Needed: a closure for each end of a vertical slide's fixed rail. It keeps the rail's rods in, and at the lower end it also carries a return spring. Coordinates start at the centre of the rail's mounting face, y across, z outward.

- Rail end: 20.4 mm wide and 8 mm high, with M2.5 threads at y ±5.2, z 5.
- Rods to retain: 2 mm across, at y ±9.2, z 2.8 and 6.2.
- Spring: 5 mm outside, on y 0, z 4, pressing outward with up to 11.3 N.
- At the upper end, a fixed collar reaches out to z 1.6 and must be cleared.
- The carriage's own end plates pass over the part with an opening 21 mm wide and 8.3 mm high.
- Both ends should take the same part. 600 a year.

The spring sets the thickness. Taken as a beam resting at the two screws, the plate sees 11.3 × 10.4 / 4 = 29 N mm. With a section 6 mm high and 0.5 mm thick, that is 29 / (6 × 0.5²/6) = about 120 MPa, which mild steel takes. So it is 0.5 mm DC01, laser cut and blackened.

The plate is as wide as the rail, 20.4 mm, so it covers the rods fully across and passes the carriage's opening with 0.3 mm on each side.

It starts at z 2 and ends at z 8. The lower edge clears the collar by 0.4 mm and leaves only slivers of the spring and the lower rods uncovered. With that edge on both, one plate serves either end. The holes are 2.9 mm for the M2.5 screws.

The part in build123d (millimetres):

```python
"""Pedestal plate, drawn flat: x here is the rail's y, and y here is the rail's z, from its mounting face."""

from collections import namedtuple
from build123d import *

CLEAR = {2: 2.4, 2.5: 2.9, 3: 3.4, 3.5: 3.7, 5: 5.5}
Slide = namedtuple("Slide", "pedestal width trough carriage span gap race balls travel stroke offset ahead screw gib_screws")
X = Slide(pedestal=44.4, width=24, trough=16, carriage=44.4, span=50.8, gap=0.3, race=4, balls=9,
          travel=12.7, stroke=13, offset=-4.4, ahead=2.35, screw=(22.5, 7.6), gib_screws=(-19, 0, 19))
Y = Slide(pedestal=39.2, width=X.width, trough=X.trough, carriage=38.1, span=X.carriage, gap=X.gap, race=X.race, balls=7,
          travel=X.travel, stroke=X.stroke, offset=2, ahead=10.8, screw=(16, 10.4), gib_screws=(-14.5, 0, 14.5))
Z = Slide(pedestal=38.1, width=20.4, trough=0, carriage=38.1, span=Y.carriage, gap=0.8, race=4.5, balls=Y.balls,
          travel=6.35, stroke=6.5, offset=-4, ahead=1.3, screw=(13, 11.8), gib_screws=(-9.5, 9.5))
PEDESTAL_H = 8
PLATE_T = 0.5
CAP_SCREW = (5.2, 5)
REBATE_H = 2
STANDING = (Align.CENTER, Align.MIN)
SIDES = (-1, 1)

with BuildPart() as plate:
    with BuildSketch():
        with Locations((0, REBATE_H)):
            Rectangle(Z.width, PEDESTAL_H - REBATE_H, align=STANDING)
        with Locations([(side * CAP_SCREW[0], CAP_SCREW[1]) for side in SIDES]):
            Circle(CLEAR[2.5] / 2, mode=Mode.SUBTRACT)
    extrude(amount=PLATE_T)

result = plate.part
```
